Holds an ultrasonic ranger upright at the front of a small robot car. Datum: centre line, on the deck's top, at the holder's front face; mm.
- The ranger has two round cans, 16 in diameter and 12 long, 26 apart, with their axes 19 above the deck. Can diameters vary from 15.9 to 16.2.
- Its circuit board, 45 x 20, stands 6 behind the datum face.
- Two M3 screws enter the deck 9.5 behind the datum face, 8.5 to each side.
- A learner pushes the ranger in from behind with a finger and can pull it out again. It must not rattle.
- The ranger weighs 8.4 g. Indoors.
- 5,000 a year.

One strip does both jobs: a foot on the deck and an upright for the cans. It is 3 mm clear acrylic, cut by laser and bent hot along one line, with a 3 mm inside radius. The foot is 17.5 mm long, so the screw heads sit on its flat part.

A closed round hole cannot fit every can: it is loose on a small one and cracks on a large one. So a 1 mm T-shaped slit between the eyes turns each ring into a spring arm, rooted at its outer side. The can rests on a flat bed, and the arm is cut 0.2 mm too low, so it always presses. I estimate about 4 N, to be tested.

The eyes are 16.3 mm wide, which leaves the can room beside the stiff root. The eyes' lower corners have a 3 mm radius, because acrylic cracks from sharp corners.

CAD program (build123d, mm):

```python
"""Ranger holder. A clear angle; its front face lies on x = 0 and its foot on z = 0."""

import math
from build123d import *

M3_HOLE = 3.2
SHEET = 3
RANGER_CAN_D = 16
RANGER_PITCH = 26
RANGER_RISE = 19
STAND_FOOT_L = 17.5
STAND_W = 49
STAND_VALLEY_R = 2
STAND_BEND_R = SHEET  # the sharpest hot bend in acrylic
STAND_HOLE = (9.5, 8.5)  # behind the front face, and to each side
STAND_SLIT_W, STAND_SLIT_DROP, STAND_ROOT_R = 1, 3, 3  # a fine T-shaped slit makes each ring a spring arm, as no closed eye fits every can
EYE_GRIP, EYE_ROOM = 0.2, 0.3  # an arm is cut so much too low, and leaves its can so much room at its stiff root
GRID = 2.54
UP = (Align.CENTER, Align.CENTER, Align.MIN)


def row(count, pitch):
    """Evenly spaced places about 0."""
    return [(k - (count - 1) / 2) * pitch for k in range(count)]


def grid(columns, rows, pitch_x=GRID, pitch_y=GRID):
    return [(x, y) for y in row(rows, pitch_y) for x in row(columns, pitch_x)]


def pair(x, y):
    """A place on the left and its twin on the right."""
    return [(x, -y), (x, y)]


def ranger_holder_face(foot):
    """The upright's outline about the middle between the cans, down to foot below them."""
    lobe, can = (STAND_W - RANGER_PITCH) / 2, RANGER_CAN_D / 2
    with BuildSketch(mode=Mode.PRIVATE) as face:
        with Locations((0, -foot / 2)):
            Rectangle(STAND_W, foot)
        with Locations(*grid(2, 1, RANGER_PITCH)):
            Circle(lobe)
        valley = math.sqrt((lobe + STAND_VALLEY_R) ** 2 - (RANGER_PITCH / 2) ** 2)
        reach = STAND_VALLEY_R / (lobe + STAND_VALLEY_R)
        touch = (RANGER_PITCH / 2 * reach, valley * (1 - reach))
        Polygon((-RANGER_PITCH / 2, 0), (RANGER_PITCH / 2, 0), touch, (-touch[0], touch[1]), align=None)
        with Locations((0, valley)):
            Circle(STAND_VALLEY_R, mode=Mode.SUBTRACT)
        # each can lies on a flat bed, so that its arm is long and follows it sideways
        with Locations((0, -EYE_GRIP / 2)), Locations(*grid(2, 1, RANGER_PITCH + EYE_ROOM)):
            SlotOverall(RANGER_CAN_D + EYE_ROOM, RANGER_CAN_D - EYE_GRIP, mode=Mode.SUBTRACT)
            Rectangle(RANGER_CAN_D + EYE_ROOM, can - EYE_GRIP / 2, align=(Align.CENTER, Align.MAX), mode=Mode.SUBTRACT)
        fillet(face.vertices().filter_by(lambda v: abs(v.Y + can) < 0.01 and abs(abs(v.X) - RANGER_PITCH / 2) > 1), STAND_ROOT_R)
        with Locations((0, -STAND_SLIT_DROP)):
            Rectangle(RANGER_PITCH, STAND_SLIT_W, mode=Mode.SUBTRACT)
            Rectangle(STAND_SLIT_W, lobe, align=(Align.CENTER, Align.MIN), mode=Mode.SUBTRACT)
    return face.sketch


knee = STAND_BEND_R + SHEET
with BuildPart() as holder:
    with BuildSketch(Plane.XZ):
        with Locations((knee, knee)):
            Circle(knee)
            Circle(STAND_BEND_R, mode=Mode.SUBTRACT)
        Rectangle(knee, knee, align=Align.MIN, mode=Mode.INTERSECT)
        with Locations((knee, 0)):
            Rectangle(STAND_FOOT_L - knee, SHEET, align=Align.MIN)
    extrude(amount=STAND_W / 2, both=True)
    with BuildSketch(Plane.YZ):
        with Locations((0, RANGER_RISE)):
            add(ranger_holder_face(RANGER_RISE - knee))
    extrude(amount=SHEET)
    with Locations(*pair(*STAND_HOLE)):
        Cylinder(M3_HOLE / 2, SHEET, align=UP, mode=Mode.SUBTRACT)

result = holder.part
```
